- Drive-side frame plate of a tether reel. Datum: floor under the drum; x rearward, y up.
- Drum 320 mm at (0,253).
- Bearing spigots: 44 mm at (0,253), three M5 on radius 32 from 60°; 32 mm at (−255,346), three M4 on radius 21.5 from 0°.
- Motor (−228,192): pilot 26, four M5 on radius 20 from 45°.
- Bars, M6: (−376,143) (−326,143) (−147,405) (163,168) (−215,395) (−97,77). Handle: M6 (130,375), stop M8 (165,346).
- Panels, M4: (−360,403) (−376,386) (−176,229) (−204,254) (−150,84) (−280,84) (−305,228) (−305,194).
- Castor bracket, M5: (193,155) (225,155).
- Glands M20 x 1.5: (−281,241) (−281,211) (−275,181) (−270,282).
- Outside, M4: cover (−313,211) (−100,179) (50,190) (−315,395) (−170,404) (45,392); slip ring (48,293) (48,213); contactor (46,316) (46,364).
- M5 tensioners: (−89,285) (−93,296) (−155,369) (−150,380).
- M3: board (−45±60,372±27); converter (−195±50,275±13).
- Handle load: 1.85 kN on the stop, 10 mm inside the plate.
- Rain; 200 yearly.

Almost everything on the reel is located by this plate, so one flat cut should place it all. I laser-cut it from 6 mm 5052-H32, which resists wet streets under paint. The screw holes are then drilled, tapped and countersunk.

The outline measures 635 x 363 mm and reaches at least 12 mm beyond the drum's rim, so the turning edge lies behind the plate.

Spigot holes are 0.3 mm over size, so the housings drop in. Screws for bars, panels, handle and motor come from outside and are countersunk, which leaves the face flat for the cover and the chains.

Pieces that stand on the outer face under the cover screw into threads in the plate, so nobody has to reach a nut behind the drum. The glands screw into it too. Six millimetres also give the handle stop's M8 screw nearly five turns of thread. Its load tips it with 1,850 N x 10 mm = 19 N m, so this joint is to be tested.

The part in CadQuery (millimetres):

```python
"""Drive-side frame plate. X and Y are the brief's; the outer face, with the countersinks, is Z 0 and looks along -Z."""

from math import acos, atan2, cos, degrees, hypot, pi, radians, sin
import cadquery as cq

CLEARANCE = {2: 2.4, 2.5: 2.9, 3: 3.4, 4: 4.5, 5: 5.5, 6: 6.6, 8: 9, 12: 13.5}
SUNK_HEAD = 2.24  # ISO 10642, times the thread
RUNNING = 0.05
CHAIN_PITCH = 6.35
CHAIN_PLATE_R = 2.9
SPROCKET_TEETH = 18
PLATE_T = 6
DRUM_AT, TRAVERSE_AT, GUIDE_AT, FOOT_ROD_AT, HANDLE_AT = (0, 253), (-255, 346), (-215, 395), (-97, 77), (130, 375)
NOSE = ((-395, 383), (-356, 425))
CASTOR_TOP = 128
SWIVEL_X = 209
BAR = 30
CASTOR_BARS = [(-376, CASTOR_TOP + BAR / 2), (-326, CASTOR_TOP + BAR / 2)]
CROSS_BARS = [(-147, 405), (163, 168)]  # the tether passes under the first on its way to the full drum
SHEET_HOLE = 12
GUARD_X = -317
GUARD_FOOT = 162
GUARD_TOP = 262
HATCH_AT = (-203, 121)
BATTERY_X, BATTERY = -215, (166, 50)
BRACKET_SCREWS = (16, 27)
DRUM_HOUSING, TRAVERSE_HOUSING = (76, 5, 44), (54, 4, 32)  # flange, its thickness, spigot
BIG_TEETH = 48
SMALL_TEETH = 24
REEL_MOTOR_DISTANCE = 235.8
REEL_MOTOR_ANGLE = 195
SLIPPER_SCREWS = [(12, 0), (24, 0)]
SLIPPER_PLACES = (70, 190)
HANDLE_D = 16
HANDLE_DIP = 16
STOP_AT = 42
STOP_D = 20
COVER_POSTS = [(-313, 211), (-100, 179), (50, 190), (-315, 395), (-170, 404), (45, 392)]
RING_POSTS = [(48, 293), (48, 213)]
REEL_BOARD_AT = (-45, 372)
STEP_UP_AT = (-195, 275)
CONTACTOR_AT = (46, 340)
SIDES = (1, -1)


def polar(r, angle, about=(0, 0)):
    return (about[0] + r * cos(radians(angle)), about[1] + r * sin(radians(angle)))


def ring_of(r, count, first=0, about=(0, 0)):
    return [polar(r, first + 360 * k / count, about) for k in range(count)]


def pitch_radius(teeth):
    return CHAIN_PITCH / 2 / sin(pi / teeth)


CONVERTER_SCREWS = [(sx * 50, sy * 13) for sx in SIDES for sy in SIDES]


def along(point, angle, forward, aside=0):
    return polar(aside, angle + 90, polar(forward, angle, point))


NOSE_ANGLE = degrees(atan2(NOSE[1][1] - NOSE[0][1], NOSE[1][0] - NOSE[0][0]))
PANELS = {
    "nose": (((NOSE[0][0] + NOSE[1][0]) / 2, (NOSE[0][1] + NOSE[1][1]) / 2), NOSE_ANGLE + 180, 56, (-10, 14)),
    "back": ((-182, 251), 139, 52, (-19, 19)),
    "tray": ((BATTERY_X, HATCH_AT[1] - BATTERY[1] / 2), 180, 170, (-65, 65)),
    "guard": ((GUARD_X, (GUARD_FOOT + GUARD_TOP) / 2 - 4), 270, GUARD_TOP - GUARD_FOOT - 8, (-20, 14)),
}
PANEL_SCREWS = [along(at, angle, s, SHEET_HOLE) for at, angle, _, screws in PANELS.values() for s in screws]
FRAME_SCREWS = CASTOR_BARS + CROSS_BARS + [GUIDE_AT, FOOT_ROD_AT]
BRACKET_BOLTS = [(SWIVEL_X + s * BRACKET_SCREWS[0], CASTOR_TOP + BRACKET_SCREWS[1]) for s in SIDES]
DRUM_HOUSING_SCREWS, TRAVERSE_HOUSING_SCREWS = ring_of(32, 3, 60), ring_of(21.5, 3, 0)
HANDLE_STOP = along(HANDLE_AT, -HANDLE_DIP, STOP_AT, -(HANDLE_D + STOP_D) / 2)
REEL_MOTOR_AT = polar(REEL_MOTOR_DISTANCE, REEL_MOTOR_ANGLE, DRUM_AT)
REEL_MOTOR_SCREWS = ring_of(20, 4, 45)
REEL_BOARD_SCREWS = [(sx * 60, sy * 27) for sx in SIDES for sy in SIDES]
WIRE_WAYS = {"battery": (-281, 241), "controller": (-281, 211), "motor": (-275, 181), "encoder": (-270, 282)}
WIRE_WAY_D = 20
CONTACTOR_SCREWS = [(0, s * 24) for s in SIDES]
TRAVERSE_OFFSET = (TRAVERSE_AT[0] - DRUM_AT[0], TRAVERSE_AT[1] - DRUM_AT[1])
TRAVERSE_ANGLE = degrees(atan2(TRAVERSE_OFFSET[1], TRAVERSE_OFFSET[0]))
REEL_CHAINS = [(REEL_MOTOR_ANGLE, BIG_TEETH, SPROCKET_TEETH, REEL_MOTOR_DISTANCE), (TRAVERSE_ANGLE, SMALL_TEETH, BIG_TEETH, hypot(*TRAVERSE_OFFSET))]


def shifted(points, by):
    return [(x + by[0], y + by[1]) for x, y in points]


def on_upper_run(chain, run):
    """A point on the back of a chain, so far from the drum's sprocket, and the angle that points away from the chain."""
    angle, teeth_1, teeth_2, distance = chain
    out = angle - degrees(acos((pitch_radius(teeth_1) - pitch_radius(teeth_2)) / distance))
    return along(DRUM_AT, out, pitch_radius(teeth_1) + CHAIN_PLATE_R + RUNNING, run), out


SLIPPER_NOSES = [on_upper_run(chain, run) for chain, run in zip(REEL_CHAINS, SLIPPER_PLACES)]
SLIPPER_HOLES = [along(nose, out, *screw) for nose, out in SLIPPER_NOSES for screw in SLIPPER_SCREWS]


def outer(points):
    """The points as seen on the outer face, whose Y runs downwards."""
    return [(x, -y) for x, y in points]


plate = (
    cq.Workplane("XY")
    .moveTo(-395, 368)
    .lineTo(*NOSE[0])
    .lineTo(*NOSE[1])
    .lineTo(10, NOSE[1][1])
    .threePointArc((173, 357), (240, 195))
    .lineTo(240, CASTOR_TOP)
    .lineTo(150, CASTOR_TOP)
    .threePointArc((124, 124), (100, 111))
    .threePointArc((15, 74), (-80, 62))
    .lineTo(-230, 62)
    .threePointArc((-312, 73), (-383, 106))
    .threePointArc((-389, 113), (-391, 122))
    .lineTo(-391, 184)
    .lineTo(-386, 189)
    .lineTo(-376, 190)
    .threePointArc((-351, 201), (-340, 226))
    .threePointArc((-341, 287), (-357, 343))
    .threePointArc((-368, 357), (-386, 362))
    .threePointArc((-392, 364), (-395, 368))
    .close()
    .extrude(PLATE_T)
)

# the openings for the bearing housings, the reel motor and the wires
plate = (
    plate.faces("<Z")
    .workplane(origin=(0, 0, 0))
    .pushPoints(outer([DRUM_AT]))
    .hole(DRUM_HOUSING[2] + 0.3)
    .pushPoints(outer([TRAVERSE_AT]))
    .hole(TRAVERSE_HOUSING[2] + 0.3)
    .pushPoints(outer([REEL_MOTOR_AT]))
    .hole(2 * 13.15)
    .pushPoints(outer(WIRE_WAYS.values()))
    .hole(WIRE_WAY_D)
)

# countersunk screws
for d, points in (
    (6, FRAME_SCREWS + [HANDLE_AT]),
    (4, PANEL_SCREWS),
    (5, shifted(REEL_MOTOR_SCREWS, REEL_MOTOR_AT)),
):
    plate = plate.pushPoints(outer(points)).cskHole(CLEARANCE[d], SUNK_HEAD * d, 90)

# plain holes
for d, points in (
    (CLEARANCE[5], BRACKET_BOLTS),
    (5, shifted(DRUM_HOUSING_SCREWS, DRUM_AT) + SLIPPER_HOLES),
    (8, [HANDLE_STOP]),
    (4, shifted(TRAVERSE_HOUSING_SCREWS, TRAVERSE_AT)),
    (4, COVER_POSTS + RING_POSTS + shifted(CONTACTOR_SCREWS, CONTACTOR_AT)),
    (3, shifted(REEL_BOARD_SCREWS, REEL_BOARD_AT) + shifted(CONVERTER_SCREWS, STEP_UP_AT)),
):
    plate = plate.pushPoints(outer(points)).hole(d)

result = plate
```
